Four of these hold a 130 g camera quadcopter above the grass. One design must serve all four corners.

Measured in the leg's own upright plane, from the heel (x = 0, toward the body positive) and the ground (z = 0), in mm:

- The belly's underside is flat at z = 70.
- A socket 2.7 × 3.7 (long side across the plane) and 3 deep is centred at x = 37.5.
- A 1.7 × 12 tapping screw enters from below at x = 44 and must have 10 of its length above the belly's underside.
- The ground contact lies at x = 0 and further out, for a wide stance.
- At rest each leg carries 0.32 N. In a fall from 1 m one leg may meet all of the craft's energy, 0.13 × 9.81 × 1 = 1.3 J.
- The owner replaces it with a screwdriver.

Outdoor use on grass and hard floors; 400,000 a year.

A fall matters far more than the standing load, so the leg should bend before it breaks. That points to PP, and the bowed shape gives it length to bend. Whether it survives 1.3 J is still to be tested.

The leg is injection moulded as a channel open toward the body, with walls of 1.3 mm. Toward the foot the channel runs out, and the slender shin, about 4 mm each way, is solid.

A peg of 2.6 × 3.6 × 3 mm fits the socket and stops the leg from turning, so one screw is enough. The top is 2 mm thick above the screw's head, which leaves the 10 mm of screw above the belly.

The flat foot is 9.4 mm wide and points outward from the heel. Its sole is cored out, since a solid foot would be much thicker than the walls. The leg is symmetrical about its own plane, so the same piece fits every corner.

CAD program (CadQuery, mm):

```python
"""Leg."""

import math
import cadquery as cq

SEAM_HEIGHT = 75
BOSS_DRAFT = 1
BELLY = -5
LEG_HEIGHT = SEAM_HEIGHT + BELLY
LEG_END = 47.5
LEG_HALF_WIDTH, LEG_WIDENING, LEG_DRAFT = 2.1, 0.056, 0.012
LEG_BACK = [(-4.4, 0), (-0.9, 11), (3.5, 21.5), (8, 31.5), (13, 41.5), (19, 52), (27, 62.5)]
LEG_SHOULDER = [(28.6, 65.5), (33, LEG_HEIGHT)]
LEG_ARCH = [(0, 0), (1.9, 7.7), (5.8, 17.7), (13.3, 31.2), (21.2, 42.9), (29, 52.2), (37, 58.3), (LEG_END, 61)]
FOOT = [(0, -13.4, 4.7), (1.8, -12.6, 4.4), (3.6, -8.2, 3.3), (6, -4, 2.4), (9.5, -0.5, 1.7)]  # height, toe, half width
LEG_WALL, LEG_TOP = 1.3, 2
LEG_RUN_OUT = (4.6, 4.4, 4.6, 3, 1.8, 1.4, 1.45)  # the back's thickness in walls, at each height: the channel runs out, and the shin is solid
LEG_SCREW, LEG_PEG = 44, 37.5
PEG_SIZE = (2.6, 3.6, 3)
ROOT_CLEARANCE = 2


def slope(angle):
    return math.tan(math.radians(angle))


def pad(x0, x1, y0, y1, z0, z1, draft, corner):
    """A rib, pad or pocket with that rectangle at z0."""
    outline = cq.Sketch().rect(x1 - x0, y1 - y0).vertices().fillet(corner)
    return (
        cq.Workplane("XY", origin=((x0 + x1) / 2, (y0 + y1) / 2, z0))
        .placeSketch(outline)
        .extrude(z1 - z0, taper=draft)
    )


def leg_section(x, z, inset, run_out):
    """A level section: a narrow back at x, two bevels and two flanks that run on past the arch."""
    half = lambda t: LEG_HALF_WIDTH + LEG_WIDENING * t - LEG_DRAFT * z - inset
    back = x + inset * run_out
    bevel, ridge, end = back + 1.2 + z / 36 - 0.4 * inset, 0.5 * half(x), LEG_END + 3
    side = [(back, ridge), (bevel, half(bevel)), (end, half(end))]
    outline = side + [(t, -y) for t, y in reversed(side)]
    return cq.Workplane("XY", origin=(0, 0, z)).polyline(outline).close().val()


def leg_skin(inset):
    shin = cq.Solid.makeLoft(
        [leg_section(x, z, inset, run_out) for (x, z), run_out in zip(LEG_BACK, LEG_RUN_OUT)]
    )
    shoulder = cq.Solid.makeLoft(
        [leg_section(x, z, inset, LEG_RUN_OUT[-1]) for x, z in (LEG_BACK[-1], *LEG_SHOULDER)], True
    )
    skin = cq.Workplane(obj=shin).union(cq.Workplane(obj=shoulder))
    if inset:
        end, top = LEG_END - inset - 0.2, LEG_HEIGHT - inset * LEG_TOP / LEG_WALL
        skin = skin.intersect(
            cq.Workplane("XY")
            .box(100, 20, 100, centered=(False, True, False))
            .translate((end - 100, 0, top - 100))
        )
    return skin


def leg_arch(reach=10):
    """All that lies under the leg's bow."""
    return (
        cq.Workplane("XZ")
        .spline(LEG_ARCH)
        .lineTo(LEG_END + reach, LEG_ARCH[-1][1])
        .lineTo(LEG_END + reach, -2)
        .lineTo(-0.5, -2)
        .close()
        .extrude(reach, both=True)
    )


def sole_pocket():
    """Cores out the foot."""
    return pad(-9, 4, -3.1, 3.1, -0.5, 1.7, 20, 2).union(pad(-6.2, 4, -1.9, 1.9, 1.7, 3.8, 20, 1.2))


def foot_section(z, toe, half):
    nose = [
        (toe * 0.4 + 0.8, half),
        (toe * 0.85 + 0.1, half * 0.65),
        (toe, 0),
        (toe * 0.85 + 0.1, -half * 0.65),
        (toe * 0.4 + 0.8, -half),
    ]
    return (
        cq.Workplane("XY", origin=(0, 0, z))
        .spline(nose, tangents=[(-1, 0), (1, 0)])
        .lineTo(4, -half)
        .lineTo(4, half)
        .close()
        .val()
    )


def make_leg():
    foot = cq.Workplane(obj=cq.Solid.makeLoft([foot_section(*section) for section in FOOT]))
    beyond_end = (
        cq.Workplane(cq.Plane((LEG_END, 0, LEG_ARCH[-1][1]), (0, 1, 0), (1, 0, slope(BOSS_DRAFT))))
        .rect(200, 200)
        .extrude(20)
    )
    peg = (
        cq.Workplane("XY", origin=(LEG_PEG, 0, LEG_HEIGHT))
        .box(*PEG_SIZE, centered=(True, True, False))
        .faces(">Z")
        .edges()
        .chamfer(0.4)
    )
    screw_hole = (
        cq.Workplane("XY", origin=(LEG_SCREW, 0, LEG_HEIGHT - LEG_TOP))
        .circle(ROOT_CLEARANCE / 2)
        .extrude(LEG_TOP)
    )
    return (
        leg_skin(0)
        .union(foot)
        .cut(beyond_end)
        .cut(leg_arch())
        .cut(leg_skin(LEG_WALL))  # a channel, open toward the body
        .cut(sole_pocket())
        .union(peg)
        .cut(screw_hole)
    )


result = make_leg()
```
